At the elbow of a palletizing arm, a rocking lever passes the level from one rod to another so that the tool never tilts. It turns on a fixed 70 mm journal, which lies 15 to 100 mm outboard of a flange face, behind a 90 mm shoulder that fills the first 15 mm. The front rod's pivot is 570 mm from the journal at 29° above horizontal forwards; this rod lies 10 to 80 mm inboard of that face. The rear rod's pivot is 550 mm away at 152°, and its rod lies 85 to 155 mm outboard. Both rods turn on 40 mm pins held in the lever, with up to 10 kN each. A 17 mm cable bundle follows the rear arm and needs holding 270 mm from the journal, about 170 mm outboard. It then enters the journal's 44 mm bore under a hood, 204 mm across, which the lever carries on its outboard face with three M6 screws 90 mm from the axis: one opposite the rear arm and two square to it. The lever's weight rides on the arm. Linty air; 1,000 a year.

Because the lever is carried on the moving arm, it is A356 aluminium, and three bosses at different depths make it a sand casting.

The hub is 97 mm wide and 208 mm across. It holds two 70 × 125 taper roller bearings, pressed in from both sides against a shoulder 32.5 mm long, with a seal on the inboard side and a grease nipple between them. On the outboard side a sheet ring, clamped by the journal's nut, shuts the bearing under the hood.

A 48 mm plate joins the three bosses, with a pocket in the front arm to save weight. The rear arm is a deep channel, open on its inboard side. It stands out to 159 mm over the half nearer the hub, where a threaded hole takes the cable clip.

Each rod pin is pressed 40 mm into its boss and drawn home by an M16 screw from the far side, so the rods can hang on one side only.

The model, in CadQuery:

```python
"""Bell crank. The origin lies on the journal's axis, 245 mm inboard of the flange face; x points forwards, y outboard and z up."""

import math
import cadquery as cq

REAR_L, REAR_ANGLE = 550, 152  # the rear arm
FRONT_L, FRONT_ANGLE = 570, 29  # the front arm
DRAFT = 1.5
STOCK = 3  # on cast faces that are machined
LEAD_IN = 0.7
M6_D, M6_PITCH = 6, 1
M16_CLEAR = 17.5
FIXTURE_D = 6.5  # holes that hold a piece on the machine's table
LEFT = (0, 1, 0)
RIGHT = (0, -1, 0)


def polar(radius, angle, centre=(0, 0)):
    return centre[0] + radius * math.cos(math.radians(angle)), centre[1] + radius * math.sin(math.radians(angle))


def side(point, y):
    """A point of the side view, at y."""
    return point[0], y, point[1]


ORIGIN = (0, 0)
REAR_EYE = polar(REAR_L, REAR_ANGLE)
FRONT_EYE = polar(FRONT_L, FRONT_ANGLE)


def revolved(at, way, points):
    """A half section of (radius, z), turned about z. at: the middle of the mouth; way: out of the metal."""
    body = cq.Workplane("XZ").polyline(points).close().revolve(360, (0, 0, 0), (0, 1, 0))
    return body.val().moved(cq.Plane(origin=at, normal=way).location)


def face(at, way, d, height=STOCK + 0.5):
    return revolved(at, way, [(0, 0), (d / 2, 0), (d / 2, height), (0, height)])


def bore(at, way, d, depth):
    return revolved(at, way, [(0, -depth), (d / 2, -depth), (d / 2, 1), (0, 1)])


def seat(at, way, d, depth):
    """A bore that fits."""
    r = d / 2
    return revolved(at, way, [(0, -depth), (r, -depth), (r, -LEAD_IN), (r + LEAD_IN, 0), (0, 0)])


def hole(at, way, d, depth):
    r = d / 2
    return revolved(at, way, [(0, -depth - 0.6 * r), (r, -depth), (r, 1), (0, 1)])


def tap(at, way, depth, drilled=0):
    """An M6 thread."""
    drilled = drilled or depth + math.ceil(3 * M6_PITCH)
    r, core = M6_D / 2, (M6_D - M6_PITCH) / 2
    return revolved(at, way, [(0, -drilled - 0.6 * core), (core, -drilled), (core, -depth), (r, -depth), (r, 1), (0, 1)])


def grease_way(centre, y, angle, radius, bore_d):
    """From a boss's rim into its bore, for an M6 nipple."""
    return tap(side(polar(radius, angle, centre), y), side(polar(1, angle), 0), 8, radius - bore_d / 2 + 2)


def outline(*corners):
    """A sketch through corners of (x, y, radius), drawn anticlockwise."""
    points = [(x, y) for x, y, _ in corners]
    sketch = cq.Sketch().polygon([*points, points[0]])
    for x, y, radius in corners:
        sketch = sketch.vertices(cq.selectors.NearestToPointSelector((x, y, 0))).fillet(radius).reset()
    return sketch


def disc(centre, radius):
    return cq.Sketch().push([centre]).circle(radius).reset()


def drafted(sketch, height, edge=0, draft=DRAFT):
    """A sketch of the side view, extruded inboard from y = 0, with a rounded edge at its end."""
    body = cq.Workplane("XZ").placeSketch(sketch).extrude(height, taper=draft)
    return body.faces("<Y").edges().fillet(edge) if edge else body


BELL_PARTING = 276


def slab(sketch, y0, y1, edge=5):
    """A sketch of the side view from y0 to y1, drafted both ways from the parting, with rounded edges."""
    inboard = drafted(sketch, BELL_PARTING - y0, edge)
    outboard = drafted(sketch, y1 - BELL_PARTING, edge).mirror("XZ")
    return inboard.union(outboard).translate((0, BELL_PARTING, 0))


def section(x, z0, z1, y0, y1, radius):
    right, left = (abs(y - BELL_PARTING) * math.tan(math.radians(DRAFT + 0.3)) for y in (y0, y1))
    corners = [
        (-BELL_PARTING, z0), (-y0, z0 + right), (-y0, z1 - right),
        (-BELL_PARTING, z1), (-y1, z1 - left), (-y1, z0 + left),
    ]
    sketch = cq.Sketch().polygon([*corners, corners[0]]).vertices("<X or >X").fillet(radius).reset()
    return sketch.moved(cq.Location((0, 0, x)))


def rear_box(rows):
    """A loft along the rear arm through rows of (x, z0, z1, y0, y1, corner radius)."""
    arm = cq.Plane(origin=(0, 0, 0), xDir=RIGHT, normal=side(polar(1, REAR_ANGLE), 0))
    return cq.Workplane(arm).placeSketch(*[section(*row) for row in rows]).loft(ruled=True)


PIVOT_BORE, PIVOT_OD, PIVOT_SEAL = 40, 68, 8  # bearing 32008
ELBOW_OD, ELBOW_WIDTH, ELBOW_GRIP = 125, 26.25, 0.06  # bearing 30214
BEARING_SUNK = 12  # a cone's back, under the face of its housing
GAP = 3  # between the machined faces of a pivot
EYE_W = 70
FRONT_ROD_Y = 165
REAR_ROD_Y = 330
PIN_ENTRY = 40
PIN_SCREW_SEAT = 50
PIN_GRIP = 0.03
PIN_WASHER_D = 40
CLIP_REACH = 10  # a P-clip: from the bundle to its screw
BRANCH_D = 17


def pin_boss(centre, y_rod, y_far, boss_d):
    """Where a rod's pin is pressed in, and drawn against the floor by a screw from the far side."""
    near, far = (LEFT, RIGHT) if y_rod > y_far else (RIGHT, LEFT)
    width = abs(y_rod - y_far)
    return [
        face(side(centre, y_rod), near, boss_d + 2),
        seat(side(centre, y_rod), near, PIVOT_BORE - PIN_GRIP, PIN_ENTRY),
        bore(side(centre, y_far), far, PIN_WASHER_D + 2, width - PIN_SCREW_SEAT),
        hole(side(centre, y_rod), near, M16_CLEAR, PIN_SCREW_SEAT + 2),
    ]


BELL_HUB_R, BELL_HUB_Y, BELL_Y = 104, (248, 345), (252, 300)
BELL_HUB_BORE = 113
BELL_FRONT_Y, BELL_REAR_Y = (FRONT_ROD_Y + EYE_W + GAP, 315), (225, REAR_ROD_Y - GAP)
BELL_OUTLINE = [(478, 320, 8), (0, 92, 330), (-466, 302, 8), (-518, 222, 8), (0, -172, 125), (530, 238, 8)]
BELL_POCKET = [(440, 280, 10), (125, 130, 14), (150, -22, 14), (462, 216, 10)]
BELL_BOX = [(70, -88, 66, 256, 404, 12), (240, -58, 60, 256, 404, 12), (300, -44, 58, 256, 404, 12), (450, -4, 50, 256, 304, 12)]
BELL_ROOM = [(143, -61, 50, 215, 386, 8), (240, -45, 47, 215, 386, 8), (295, -32, 45, 215, 386, 8), (420, 2, 39, 215, 306, 8)]
BELL_CLIP_SCREW = polar(BRANCH_D / 2 + CLIP_REACH, REAR_ANGLE + 90, polar(270, REAR_ANGLE - 1))

hood_room = drafted(disc(ORIGIN, BELL_HUB_R + 24), 430 - (BELL_Y[1] - 6)).translate((0, 430, 0))  # room for the hood
pocket = drafted(outline(*BELL_POCKET), BELL_Y[1] - BELL_PARTING, edge=6, draft=4).translate((0, BELL_Y[1] + 2, 0))

blank = (
    rear_box(BELL_BOX)
    .cut(hood_room)
    .union(slab(outline(*BELL_OUTLINE), *BELL_Y, edge=6))
    .cut(pocket)
    .union(slab(disc(ORIGIN, BELL_HUB_R), *BELL_HUB_Y, edge=0))
    .union(slab(disc(FRONT_EYE, 53), BELL_FRONT_Y[0] - STOCK, BELL_FRONT_Y[1]))
    .union(slab(disc(REAR_EYE, 55), BELL_REAR_Y[0], BELL_REAR_Y[1] + STOCK))
    .cut(rear_box(BELL_ROOM))
)

BELL_CUTS = [
    bore(side(ORIGIN, BELL_HUB_Y[1]), LEFT, BELL_HUB_BORE, BELL_HUB_Y[1] - BELL_HUB_Y[0] + 1),
    seat(side(ORIGIN, BELL_HUB_Y[0]), RIGHT, ELBOW_OD - ELBOW_GRIP, BEARING_SUNK + ELBOW_WIDTH),
    seat(side(ORIGIN, BELL_HUB_Y[1]), LEFT, ELBOW_OD - ELBOW_GRIP, ELBOW_WIDTH),
    *pin_boss(FRONT_EYE, *BELL_FRONT_Y, 106),
    seat(side(FRONT_EYE, BELL_FRONT_Y[1]), LEFT, PIVOT_OD, PIVOT_SEAL),
    *pin_boss(REAR_EYE, *BELL_REAR_Y[::-1], 110),
    *[tap(side(polar(90, REAR_ANGLE + angle), BELL_HUB_Y[1]), LEFT, 13) for angle in (90, 180, 270)],
    tap(side(BELL_CLIP_SCREW, BELL_BOX[1][4]), LEFT, 12),
    grease_way(ORIGIN, 310, -90, BELL_HUB_R - 0.8, BELL_HUB_BORE),  # between the bearings
    *[hole(side(p, BELL_Y[1]), LEFT, FIXTURE_D, 52) for p in ((380, 205), (-425, 185))],
]

piece = blank
for tool in BELL_CUTS:
    piece = piece.cut(tool)

result = piece
```
